The base of a small air cylinder needs a removable cap; 1,500 a year. Heights are in mm above the base face, which bolts flat against a robot's plate.

1. The opening is 26 wide up to 2.3, then narrows at 30 degrees to the axis into a seat 25.6 wide.
2. A bought circlip, 1.2 thick, lies with its underside at 1 and holds the cap.
3. The seal is an O-ring 24 x 1. An air port breaks into the seat's wall from 4.1 upward, and the seal must stay below it.
4. The piston comes down to 5.
5. Air reaches 8 bar, which is 412 N on the cap.
6. It must come out again for service.

Between the circlip's top at 2.2 mm and the piston at 5 mm there are only 2.8 mm. I make the disc 2.5 mm thick, which leaves 0.3 mm for air.

As a plate held at its edge, it sees about 1.24 x 0.8 x (12.8 / 2.5)² = 26 MPa, so aluminium is ample. It is turned in one chucking and anodised.

The O-ring's groove is 1.3 mm wide between two lands of 0.6 mm. It ends at 4.1 mm, just where the port begins. Its 24 mm floor squeezes the ring by 20%. The rim is a 30 degree cone that matches the opening, so the cap cannot slip inward past its place.

On the outside a 12 mm hub stands down inside the circlip, to pull the cap out by. It stops 0.3 mm short of the base face and never touches the robot's plate.

The model, in build123d:

```python
"""Cylinder cap."""

import math
from build123d import *

DOWN = (Align.CENTER, Align.CENTER, Align.MAX)
LEAD = 0.3  # lead-in chamfers and broken edges
MOUTH_D = 26
CAP_SEAT_D = 25.6
CLIP_Z = 1  # the lip under the circlip shears at 13 kN, and carries 0.4
CLIP_T = 1.2
FUNNEL_ANGLE = 30  # the opening's funnel leads the seal in and stops the cap's conical rim
FUNNEL_RUN = 0.5 / math.tan(math.radians(FUNNEL_ANGLE))  # length for each millimetre of diameter
CAP_Z = CLIP_Z + CLIP_T
CAP_D, CAP_RIM_D, CAP_LAND = CAP_SEAT_D - 0.05, 25.9, 0.6
CAP_HUB_D, CAP_HUB_H = 12, CAP_Z - LEAD  # to pull it out by
CAP_GROOVE_D, CAP_GROOVE_W = 24, 1.3  # 20% squeeze
CAP_H = CAP_GROOVE_W + 2 * CAP_LAND


def ring_groove(z, width, inner_d, outer_d):
    """A groove round the z axis, from z upward."""
    with BuildSketch(Plane.XZ) as section:
        with Locations((inner_d / 2, z)):
            Rectangle((outer_d - inner_d) / 2, width, align=Align.MIN)
    revolve(section.sketch, Axis.Z, mode=Mode.SUBTRACT)


def cap_profile():
    """Radius and height from the inner face to the rim; the circlip bears on z = 0."""
    return [(CAP_D / 2 - LEAD, CAP_H), (CAP_D / 2, CAP_H - LEAD), *[(d / 2, (MOUTH_D - d) * FUNNEL_RUN) for d in (CAP_D, CAP_RIM_D)], (CAP_RIM_D / 2, 0)]


with BuildPart() as cap:
    with BuildSketch(Plane.XZ):
        Polygon((0, 0), *cap_profile()[::-1], (0, CAP_H), align=None)
    revolve(axis=Axis.Z)
    Cylinder(CAP_HUB_D / 2, CAP_HUB_H, align=DOWN)
    chamfer(cap.edges().filter_by(GeomType.CIRCLE).sort_by(Axis.Z)[0], LEAD)
    ring_groove(CAP_LAND, CAP_GROOVE_W, CAP_GROOVE_D, MOUTH_D)

result = cap.part
```
